- Holds a small gear motor on the end of a leg retract's frame, in line with a lead screw.
- Motor: 16 mm across, 40 long, 35 g. Its face has a centring boss 6 mm across and 1.5 high, and two M2 threads 11 mm apart, level with the shaft.
- Frame: a flat end 16 mm wide, with two M3 threads 8 mm apart, 11 mm below the shaft's axis.
- A coupling 10 mm across turns on the frame's side of the plate, 2.5 mm from it. It is fixed to the motor's shaft, and the lead screw's end slides in it with 0.04 mm of play, so no thrust reaches the motor.
- Load: 0.08 N m of motor torque at the drive's current limit, and the motor's weight at 3 g.
- 80 a year.

With no thrust to carry, this is a flat spacer that holds the motor on the screw's axis. I laser-cut it from 2 mm 5052 sheet. That is thicker than the motor's 1.5 mm boss, so the boss stays within the plate.

The outline is 16 x 23 mm with 2 mm corners, as wide as the frame and just covering the motor's face. A 6.2 mm hole centres the boss within 0.1 mm, and the screws only clamp. The frame screws have 0.2 mm of play each way in their 3.4 mm holes, so the plate alone can leave the motor 0.3 mm off the screw's axis. Tighten them last, with the coupling on the lead screw: it lines up the motor.

The M2 holes leave just 1.2 mm of metal to that centre hole. They are drilled in a jig after cutting. The two frame screws go in from the motor's side, and their 5.7 mm button heads pass the motor's body by 0.85 mm.

CAD program (build123d, mm):

```python
"""Motor plate. x runs across the frame and y up, with the shaft's axis at y = 19. The motor's face lies on z = 0, the frame's end on z = 2."""

from build123d import *

SHEET = 2  # thickness
CLEAR = {2: 2.4, 2.5: 2.9, 3: 3.4, 4: 4.5, 5: 5.5}  # clearance holes
SCREW_Z = 19
FRAME_T = 16
FOOT_Z = (4, 12)
MOTOR_PLATE_Z = (FOOT_Z[0], 27)
MOTOR_PLATE_SCREWS = [(y, sum(FOOT_Z) / 2) for y in (-4, 4)]
GEAR_BOSS = (6, 1.5)
GEAR_SCREW_Y = 5.5
CUT = Mode.SUBTRACT

with BuildPart() as plate:
    with BuildSketch():
        with Locations((0, sum(MOTOR_PLATE_Z) / 2)):
            RectangleRounded(FRAME_T, MOTOR_PLATE_Z[1] - MOTOR_PLATE_Z[0], 2)
        with Locations(*MOTOR_PLATE_SCREWS):
            Circle(CLEAR[3] / 2, mode=CUT)
        with Locations((0, SCREW_Z)):
            Circle(GEAR_BOSS[0] / 2 + 0.1, mode=CUT)
            with GridLocations(2 * GEAR_SCREW_Y, 0, 2, 1):
                Circle(CLEAR[2] / 2, mode=CUT)
    extrude(amount=SHEET)

result = plate.part
```
